An idler gear in the cheek of a robot's wrist needs a fixed pin to turn on. The cheek is cast aluminium, with a reamed 12 mm hole, 20 mm deep. Above the cheek's face the gear's teeth lie at 3 to 19 mm, and its bearing, a 62201 (12 x 32 x 14, inner ring 18.4 mm outside), at 5 to 19 mm. The gear stands between two others in a straight line, each of which pushes it the same way with 667 N at peak. The bearing goes on last, from the open side, and must come off again for service; oil surrounds it all. Plan for 400 a year.

The two tooth forces add to 1,333 N, 11 mm above the cheek. At the face that bends the 12 mm pin with 14.7 Nm, or 86 MPa. 42CrMo4 takes this easily, and turned bar with two ground seats is enough.

The aluminium is the weaker partner. The pin goes 18 mm into its hole, which keeps the pressure at the mouth near 47 MPa and leaves 2 mm free below. It is 12.04 mm there, a press fit, so the reversing load cannot work it loose.

A 16 mm collar, 5 mm high, rests on the cheek and sets the bearing's height. It touches only the inner ring. Above it the seat is 12.01 mm, light enough for the bearing to be drawn off. A circlip groove at 19 mm holds the bearing, and the pin ends 3 mm beyond.

The part in build123d (millimetres):

```python
"""Idler pin, along z. The cheek's face lies at z = 92, and the open side is toward +z."""

from math import acos, cos, degrees, pi, radians, sin, tan
from typing import NamedTuple
from build123d import *

UP = Location()


def polar(radius, angle):
    return radius * cos(radians(angle)), radius * sin(radians(angle))


def spread(count, first=0):
    return [first + 360 * k / count for k in range(count)]


def blends(corners):
    """For each corner (u, v) or (u, v, radius) of a closed outline: the point itself, or the start, middle and end of its arc.
    A negative radius is a chamfer of that size, and gives its two ends."""
    points, out = [Vector(c[0], c[1]) for c in corners], []
    for k, corner in enumerate(corners):
        here, before, after = points[k], points[k - 1] - points[k], points[(k + 1) % len(points)] - points[k]
        if len(corner) < 3 or not corner[2]:
            out.append([here])
            continue
        if corner[2] < 0:
            out.append([here - side.normalized() * corner[2] for side in (before, after)])
            continue
        half = radians(before.get_angle(after)) / 2
        room = [side.length * (0.48 if len(other) > 2 and other[2] else 0.96)
                for side, other in ((before, corners[k - 1]), (after, corners[(k + 1) % len(points)]))]
        back = min(corner[2] / tan(half), *room)
        inward = (before.normalized() + after.normalized()).normalized()
        out.append([here + before.normalized() * back, here + inward * back * (1 - sin(half)) / cos(half),
                    here + after.normalized() * back])
    return out


def outline(corners, at=UP):
    """A face with straight sides and rounded or chamfered corners, in the xy plane of at."""
    turns, edges = blends(corners), []
    for here, following in zip(turns, turns[1:] + turns[:1]):
        edges += [Edge.make_three_point_arc(*here) if len(here) == 3 else Edge.make_line(*here)] if len(here) > 1 else []
        edges.append(Edge.make_line(here[-1], following[0]))
    return Face(Wire(edges)).moved(at)


def box_corners(u0, u1, v0, v1, radius=0):
    return [(u0, v0, radius), (u1, v0, radius), (u1, v1, radius), (u0, v1, radius)]


def prism(corners, z0, z1, at=UP):
    face = corners if isinstance(corners, Face) else outline(corners)
    return Solid.extrude(face.moved(Pos(0, 0, z0)), (0, 0, z1 - z0)).moved(at)


def stepped(start, rows, edge=0.5, bore=False):
    """Corners of a stepped shaft or bore from z = start; a row is a diameter and where it ends. Edges that stand out get a lead-in."""
    sizes, ends = [None, *[d for d, _ in rows], None], [start, *[z for _, z in rows]]

    def lead_in(d, other):
        return -edge if d and (other is None or (other - d if bore else d - other) > 3 * edge) else 0

    return list(dict.fromkeys((d / 2, ends[k + side], lead_in(d, sizes[k + 2 * side])) for k, (d, _) in enumerate(rows) for side in (0, 1)))


class Round(NamedTuple):
    """A turned piece along z: the corners of its outside and of its bore, z rising, and its grooves as (floor diameter, from, to)."""
    outside: list
    bore: list = ()
    grooves: list = ()
    bore_grooves: list = ()

    @property
    def corners(self):
        top, bottom = ([] if self.bore and self.bore[end][0] else [(0, self.outside[end][1])] for end in (-1, 0))
        return [*self.outside, *top, *reversed(self.bore), *bottom]


def section(shape):
    """Half the section of a round piece, to revolve."""
    face = outline(shape.corners)
    for corners in [box_corners(d / 2, d, z0, z1) for d, z0, z1 in shape.grooves] + [box_corners(0, d / 2, z0, z1)
            for d, z0, z1 in shape.bore_grooves]:
        face = (face - outline(corners)).face()
    return face.moved(Location(Plane.XZ))


PRESSURE_ANGLE, BACKLASH = 20, 0.05


def flank(module, teeth, radius):
    """Half the angle of an involute tooth at a radius."""
    pitch = module * teeth / 2
    lean, here = radians(PRESSURE_ANGLE), acos(min(1, pitch * cos(radians(PRESSURE_ANGLE)) / radius))
    return degrees((pi * module - 2 * BACKLASH) / (4 * pitch) + tan(lean) - lean - tan(here) + here)


def tooth_gap(module, teeth, over=0.5):
    """The gap between two teeth, about the x axis, open beyond the tips."""
    pitch = module * teeth / 2
    root, tip = pitch - 1.25 * module, pitch + module + over
    foot = max(root + 0.1 * module, pitch * cos(radians(PRESSURE_ANGLE)))
    one, other = ([polar(r, way * (180 / teeth - flank(module, teeth, r))) for r in (root, foot, (foot + tip) / 2, tip)] for way in (-1, 1))
    return Face(Wire([Edge.make_line(*one[:2]), Edge.make_three_point_arc(*one[1:]), Edge.make_line(one[3], other[3]),
                      Edge.make_three_point_arc(*other[:0:-1]), Edge.make_line(other[1], other[0]), Edge.make_line(other[0], one[0])]))


class Teeth(NamedTuple):
    """Spur teeth from z = start to end, the first on the x axis."""
    module: float
    count: int
    start: float
    end: float

    @property
    def tip(self):
        return self.module * (self.count + 2)

    def gaps(self):
        gap = prism(tooth_gap(self.module, self.count), self.start, self.end)
        return [gap.moved(Rot(0, 0, angle)) for angle in spread(self.count, 180 / self.count)]


def rooms(holes):
    return [hole.room() for hole in holes]


PRESS = 0.02
BEARING_FIT = 0.01
KEYS = {15: (5, 5, 3, 22), 16: (5, 5, 3, 32), 19: (6, 6, 3.5, 32), 32: (10, 8, 5, 36), **dict.fromkeys((30, 34, 50), (8, 7, 4, 25))}
CIRCLIPS = {12: (1, 11.5, 2.1), 15: (1, 14.3, 2.2), 17: (1, 16.2, 2.3), 30: (1.5, 28.6, 3.5), 50: (2, 47, 5.1)}  # DIN 471 by shaft: thickness, groove, width
BEARINGS = {"6001": (12, 28, 8), "6003": (17, 35, 10), "6004": (20, 42, 12), "6007": (35, 62, 14), "6202": (15, 35, 11),
            "61810": (50, 65, 7), "62201": (12, 32, 14)}
GEAR_FLOOR = -92
MODULE = 2
CHEEK_GEAR, IDLER, CHEEK_GEAR_WIDTH, CHEEK_GEAR_AT = 30, 32, 16, 95


def clip_groove(d, face, way=1):
    """The groove of a DIN 471 circlip that bears on z = face, on the side way."""
    return (CIRCLIPS[d][1], *sorted((face, face + way * (CIRCLIPS[d][0] + 0.1))))


cheek_teeth, idler_teeth = (Teeth(MODULE, count, CHEEK_GEAR_AT, CHEEK_GEAR_AT + CHEEK_GEAR_WIDTH) for count in (CHEEK_GEAR, IDLER))
idler_bearing = idler_teeth.end - BEARINGS["62201"][2]
IDLER_PIN = Round(stepped(-GEAR_FLOOR - 18, [(12 + 2 * PRESS, -GEAR_FLOOR), (16, idler_bearing), (12 + BEARING_FIT, idler_teeth.end + 3)]),
                  (), [clip_groove(12, idler_teeth.end)])


def key_body(d, middle):
    """A parallel key, or its slot, on the +x side of a shaft of diameter d."""
    width, height, depth, length = KEYS[d]
    with BuildSketch(Plane((d / 2 - depth, 0, middle), x_dir=(0, 0, 1), z_dir=(1, 0, 0))) as slot:
        SlotOverall(length, width)
    return Solid.extrude(slot.sketch.face(), (height, 0, 0))


def keyway_top(d):
    return d / 2 + KEYS[d][1] - KEYS[d][2] + 0.3


def keyway(d, z0, z1):
    return prism(box_corners(0, keyway_top(d), -KEYS[d][0] / 2, KEYS[d][0] / 2), z0, z1)


shape = IDLER_PIN
teeth = None
keyed = 0
slots = ()
holes = ()

with BuildPart() as piece:
    revolve(section(shape), Axis.Z)
    if teeth:
        add(teeth.gaps(), mode=Mode.SUBTRACT)
    if keyed:
        add(keyway(keyed, shape.bore[0][1], shape.bore[-1][1]), mode=Mode.SUBTRACT)
    if slots:
        add([key_body(*slot) for slot in slots], mode=Mode.SUBTRACT)
    for kind in sorted({hole.kind for hole in holes}):
        add(rooms(hole for hole in holes if hole.kind == kind), mode=Mode.SUBTRACT)

result = piece.part
```
